A tracked carrier's frame has two upright side plates, each with a track held out beside it. This member ties the plates together near the middle of the machine.

- It spans the 824 mm between the plates' inner faces and is welded to them.
- It lies against the underside of a 4 mm top plate and is welded to that too.
- A mower motor can float up beneath it, to 73 mm below the top plate's underside.
- Its front face stands 12 mm behind a battery well. Two 6 mm actuator brackets are welded to that face, 270 and 340 mm right of centre.
- A 6 mm corner plate is welded under its middle for 80 mm from each end.
- The tracks bend it by 440 Nm at rest, and by 1.3 kNm in a threefold shock.
- The welded frame later goes through a curing oven.
- 100 are needed a year.

The load is plain bending across the frame, with some twist, and the height is limited. A closed section suits both, and stock box tube in S355 needs only a saw cut at 824 mm.

I take 40 × 60 mm with 4 mm walls, standing upright. That leaves 13 mm over the motor at its highest. With the rounded corners counted, the section modulus is about 10,300 mm³, so 1.3 kNm gives about 126 MPa, roughly a third of yield. That holds even if nothing else shares the load.

The flat front face takes the actuator brackets, and the flat top lies on the plate for its whole length.

The side plates close both ends. Air trapped inside would swell in the oven, so a 6 mm vent goes through the lower wall, 100 mm from the right end. At 40 mm the corner plate's 6 mm edge would cover the whole hole, and a gap in the welds would leave the air no more than a chance seam. At 100 mm the vent's edge is 17 mm clear of the plate. The hole takes about a tenth off the section modulus there, so 1.3 kNm gives a nominal 139 MPa in what is left, two fifths of yield. Right at the hole's edge the stress peaks at about three times the plain tube's: some 130 MPa at rest and 380 MPa in the shock, just over yield. A sliver of the steel may give there, but S355 is ductile and the wall around it holds.

The model, in build123d:

```python
"""Cross tube. The origin is its centre, 30 mm below the top plate's underside; x points to the machine's right, y to its front."""

from functools import cache
from build123d import *

SHEET = 4
FRAME_Y = 412
CROSS_W = 40
CROSS_H = 60


def box_section(w, h, wall):
    with BuildSketch(Plane.YZ) as sketch:
        RectangleRounded(w, h, 2 * wall)
        RectangleRounded(w - 2 * wall, h - 2 * wall, wall, mode=Mode.SUBTRACT)
    return sketch.sketch


def holes(places, d, depth=None):
    with Locations(*places):
        Hole(d / 2, depth)


CROSS_VENT = dict(at=(FRAME_Y - 100, 0, -CROSS_H / 2), d=6)  # clear of the corner plate, which reaches 80 in from the end


@cache
def make_cross_tube():
    with BuildPart() as part:
        extrude(box_section(CROSS_W, CROSS_H, SHEET), FRAME_Y, both=True)
        holes([CROSS_VENT["at"]], CROSS_VENT["d"], 2 * SHEET)
    return part.part


result = make_cross_tube()
```
